A hard edge strip protects the rim of a guitar's carved top. This is the longer of two strips.

Datum: the top's crown on the centreline, y toward the neck. Body outline as corners (x,y,radius):
(-27.2,270,0) (-27.2,225,16) (-94,259,25) (-132,260,31) (-136,200,130) (-97,84,85) (-165,-27,130) (-177,-136,115) (-68,-195,175) (70,-195,225) (190,-140,95) (163,-40,145) (97,69,80) (136,164,48) (130,198,29) (111,204,0), then toward (76,152).

- Runs from the neck shoulder, y = 250, to the sharp horn at (111,204), where the other strip meets it.
- Outside flush with the outline; underside on the shell's rim at z = -12.
- Upper face follows the top: flat to x = ±60, then 1,100 mm radius. A forearm bevel through (-125,-85,-2) falls 9° outward, its direction turned 18°, blended at 150 mm radius.
- The top is cut back to suit the strip's width.
- Comfortable under the forearm; takes knocks.
- 400 a year.

The tightest bend decides the construction. At the neck shoulder the strip follows a 16 mm radius. A solid strip 3.5 mm wide would strain by 1.75 / 17.75 = 10 % there and split. Seven maple veneers of 0.5 mm, glued up on a form, strain by only 0.25 / 16.25 = 1.5 % each. That is still too much for dry maple, which breaks at about 1 %, so the veneers are first damped, bent to this corner over a hot iron and left to dry. The bends of 25 to 31 mm radius at the two horns are made the same way, for there the innermost veneer still strains by up to 0.25 / 21.75 = 1.1 %.

The strip starts 12 mm high and is trimmed to the arch once it is on the body. Under the forearm bevel only about 3 mm of height remains, still enough for the 2 mm round along the outer edge, which spares the player's arm.

No veneer can turn the sharp horn, so the strip ends there in a mitre that halves the corner. At the neck it simply stops at the shoulder.

The model, in FreeCAD:

```python
"""Long binding."""

from math import hypot, sqrt, tan

import FreeCAD as App
import Part
from FreeCAD import Vector

SHOULDER, TAIL = 250, -195
CORNERS = [(-27.2, 270, 0), (-27.2, 225, 16), (-94, 259, 25), (-132, 260, 31), (-136, 200, 130), (-97, 84, 85),
           (-165, -27, 130), (-177, -136, 115), (-68, TAIL, 175), (70, TAIL, 225), (190, -140, 95), (163, -40, 145),
           (97, 69, 80), (136, 164, 48), (130, 198, 29), (111, 204, 0),
           (76, 152, 36), (34, 205, 65), (27.2, 239, 80), (27.2, 270, 0)]  # x, y and radius of each corner
HORN = 15  # the corner at which the two binding strips meet
BINDING = 3.5
BINDING_ROUND = 2
RIM = 12
FLAT, ARCH = 60, 1100  # half width of the top's flat middle and radius of its arch
FOREARM, FOREARM_TURN, FOREARM_FALL, FOREARM_BLEND = (-125, -85, -2), 18, 9, 150


def rounded(corners):
    """A closed outline from corners (x, y, radius), the first of them sharp."""
    points = [Vector(c[0], c[1], -RIM) for c in corners]
    outline = []
    last = points[0]
    for before, corner, after, c in zip(points, points[1:], points[2:] + points[:1], corners[1:]):
        radius = c[2]
        if radius:
            back, ahead = (before - corner).normalize(), (after - corner).normalize()
            length = radius / tan(back.getAngle(ahead) / 2)
            start, end = corner + back * length, corner + ahead * length
            middle = corner + (back + ahead).normalize() * (hypot(length, radius) - radius)
            outline.append(Part.LineSegment(last, start))
            outline.append(Part.Arc(start, middle, end))
            last = end
        else:
            outline.append(Part.LineSegment(last, corner))
            last = corner
    outline.append(Part.LineSegment(last, points[0]))
    return Part.Wire([curve.toShape() for curve in outline])


def plan(inset=0):
    """The body's outline, raised from the bottom of the rim to above the top."""
    outline = rounded(CORNERS)
    if inset:
        outline = outline.makeOffset2D(-inset, join=2)  # sharp corners stay sharp
    neck = Part.makeBox(70, 40, RIM + 1, Vector(-35, SHOULDER, -RIM))
    return Part.Face(outline).extrude(Vector(0, 0, RIM + 1)).cut(neck)


def crown():
    """All that lies under the arch of the top."""
    reach = 140
    edge = sqrt(ARCH ** 2 - reach ** 2) - ARCH
    halfway = sqrt(ARCH ** 2 - (reach / 2) ** 2) - ARCH
    y = 280
    left, right = Vector(-FLAT - reach, y, edge), Vector(FLAT + reach, y, edge)
    flat_left, flat_right = Vector(-FLAT, y, 0), Vector(FLAT, y, 0)
    bottom_left, bottom_right = Vector(-FLAT - reach, y, -30), Vector(FLAT + reach, y, -30)
    profile = [
        Part.Arc(left, Vector(-FLAT - reach / 2, y, halfway), flat_left),
        Part.LineSegment(flat_left, flat_right),
        Part.Arc(flat_right, Vector(FLAT + reach / 2, y, halfway), right),
        Part.LineSegment(right, bottom_right),
        Part.LineSegment(bottom_right, bottom_left),
        Part.LineSegment(bottom_left, left),
    ]
    arch = Part.Face(Part.Wire([curve.toShape() for curve in profile])).extrude(Vector(0, -560, 0))

    bevel = Part.makeBox(1200, 1200, 200, Vector(-600, -600, 0))
    turn = App.Rotation(Vector(0, 0, 1), FOREARM_TURN)
    fall = App.Rotation(Vector(0, 1, 0), -FOREARM_FALL)
    bevel.Placement = App.Placement(Vector(*FOREARM), turn * fall)

    top = arch.cut(bevel)
    return top.makeFillet(FOREARM_BLEND, [e for e in top.Edges if isinstance(e.Curve, Part.Ellipse)])


def mitre():
    before, tip, after = (Vector(c[0], c[1], 0) for c in CORNERS[HORN - 1:HORN + 2])
    normal = (tip - before).normalize() + (after - tip).normalize()
    return App.Placement(tip, App.Rotation(Vector(0, 0, 1), normal))


def is_wall(face):
    """Whether a face is upright and not the one at the neck."""
    u0, u1, v0, v1 = face.ParameterRange
    normal = face.normalAt((u0 + u1) / 2, (v0 + v1) / 2)
    return abs(normal.z) < 0.01 and normal.y < 0.99999


def binding():
    """The long strip, mitred at the horn."""
    body = plan().common(crown())
    # the top edges of all walls but the one at the neck
    edges = [
        e
        for f in body.Faces if is_wall(f)
        for e in f.Edges if min(v.Z for v in e.Vertexes) > 0.5 - RIM
    ]
    body = body.makeFillet(BINDING_ROUND, edges)
    strips = body.cut(plan(BINDING))

    beyond = Part.makeBox(400, 400, 200, Vector(-200, -200, 0))
    beyond.Placement = mitre()
    cutaway = Part.makeBox(130, 100, 40, Vector(0, 160, -20)).common(beyond)
    return strips.cut(cutaway)


result = binding()
Part.show(result)
```
